In a robot's steering, a gearmotor swings one flat lever, which moves the rods to both front wheels. Design that lever. Datum: its pivot, x to the rear.

- Drive: a 12-tooth pinion at x = 84, module 2, 20 degrees, profile shift +0.4; the motor stalls at 20 N·m.
- Swing: 35 degrees each way in use, then a hard stop 5 to 6 degrees later. The stop is a fixed 8 mm dowel at x = 45.5, in the lever's own plane.
- Pivot: clamped on the M8 end of a shouldered pin.
- Rods: two M8 bolts at x = −84, 13 mm to each side.
- Switches: a 6 mm dowel, pressed in at x = −32, trips them.
- Surroundings: greased, open to dry dust.

Just one is made.

Ratio and centre distance fix the gear: 84 mm with 12 teeth of module 2 means 72 teeth in the full circle, shifted by −0.4. Only 19 are cut, to 45 degrees each way, which outlasts the hard stop at 40.6.

A stall puts 20 / 0.012 = 1,670 N on one tooth, about 450 MPa at the root of a 5 mm plate. Mild steel would yield; wear plate of 450 HB stands about 1,200 MPa and doesn't mind dust. The laser cuts teeth, slot and outline together, so there is no gear cutting. Teeth stay unpainted and greased.

The stop slot is 9 mm wide, on a radius of 45.5 mm. There the dowel takes 1,670 × 72 / 45.5 = 2,640 N, or 66 MPa over 8 × 5 mm. Because it acts in the plate's own plane, between pivot and pinion, the pivot sees only the difference of the two forces. The holes for pivot and trip dowel are reamed; the rods' are 8.5 mm.

CAD program (CadQuery, mm):

```python
"""Pitman sector. Teeth and stop slot to the rear, along +x of the plate."""

from math import acos, cos, degrees, pi, radians, sin, tan
import cadquery as cq

TUBE = 25
CLEAR = {2: 2.4, 3: 3.4, 4: 4.5, 5: 5.5, 6: 6.6, 8: 8.5, 10: 10.5}
BLOCK = 25
PIN_HOLE = 8.05
MODULE = 2
PRESSURE = 20
SHIFT = 0.4
STEER_TEETH = (72, -45, 45)
SECTOR_T, SECTOR_BACKLASH = 5, 0.2
STEER_END = 35
STOP_OVER = 5
STOP_POST = 16
STOP_PIN = 8
DOWEL_PRESS = 0.02
TRIP_R = 32
TRIP_PIN = 6
PITMAN_PIN = (84, 13)
PITMAN_X = (TUBE + BLOCK) / 2
STOP_POST_X = -(TUBE + STOP_POST) / 2


def polar(r, angle, about=(0, 0)):
    return about[0] + r * cos(radians(angle)), about[1] + r * sin(radians(angle))


def stop_slot(radius, first, last, width):
    first, last = first - STOP_OVER, last + STOP_OVER
    middle = (first + last) / 2
    inner, outer = radius - width / 2, radius + width / 2
    return (
        cq.Workplane("XY")
        .moveTo(*polar(inner, first))
        .threePointArc(polar(inner, middle), polar(inner, last))
        .threePointArc(polar(width / 2, last + 90, polar(radius, last)), polar(outer, last))
        .threePointArc(polar(outer, middle), polar(outer, first))
        .threePointArc(polar(width / 2, first - 90, polar(radius, first)), polar(inner, first))
        .close()
        .extrude(SECTOR_T)
    )


def sector(teeth, back):
    """A toothed fan whose outline returns through the points of back."""
    count, first, last = teeth
    numbers = range(round(first * count / 360), round(last * count / 360) + 1)

    # Involute teeth, number 0 on +x, with round roots between them
    pitch = MODULE * count / 2
    base, root, tip = pitch * cos(radians(PRESSURE)), pitch - MODULE * (SHIFT + 1.25), pitch + MODULE * (1 - SHIFT)
    involute = lambda r: tan(acos(base / r)) - acos(base / r)
    thickness = MODULE * (pi / 2 - 2 * SHIFT * tan(radians(PRESSURE))) - SECTOR_BACKLASH
    half = lambda r: degrees(thickness / 2 / pitch + involute(pitch) - involute(r))
    foot = root + MODULE / 4
    radii = (foot, (foot + tip) / 2, tip)

    fan = cq.Workplane("XY")
    for n in numbers:
        middle = n * 360 / count
        rise = [polar(r, middle - half(r)) for r in radii]
        fall = [polar(r, middle + half(r)) for r in radii[::-1]]
        if n == numbers[0]:
            fan = fan.moveTo(*rise[0])
        else:
            fan = fan.threePointArc(polar(root, middle - 180 / count), rise[0])
        fan = fan.threePointArc(rise[1], rise[2]).lineTo(*fall[0]).threePointArc(fall[1], fall[2])
    for point in back:
        fan = fan.lineTo(*point)
    return fan.close().extrude(SECTOR_T)


x, y = PITMAN_PIN
fan = sector(STEER_TEETH, [polar(54, 56), (6, 17), (-x + 22, 12), (-x + 22, -12), (6, -17), polar(54, -56)])
head = (
    cq.Workplane("XY")
    .polyline([(-x + 26, 12), (-x + 6, y + 11), (-x - 11, y + 11), (-x - 11, -y - 11), (-x + 6, -y - 11), (-x + 26, -12)])
    .close()
    .extrude(SECTOR_T)
    .edges("|Z")
    .fillet(8)
)
pin_hole = cq.Workplane("XY").circle(PIN_HOLE / 2).extrude(SECTOR_T)
bolt_holes = cq.Workplane("XY").pushPoints([(-x, -y), (-x, y)]).circle(CLEAR[8] / 2).extrude(SECTOR_T)
trip_hole = cq.Workplane("XY").center(-TRIP_R, 0).circle((TRIP_PIN - DOWEL_PRESS) / 2).extrude(SECTOR_T)

result = (
    fan.union(head)
    .cut(pin_hole)
    .cut(bolt_holes)
    .cut(trip_hole)
    .cut(stop_slot(PITMAN_X - STOP_POST_X, -STEER_END, STEER_END, width=STOP_PIN + 1))
)
```
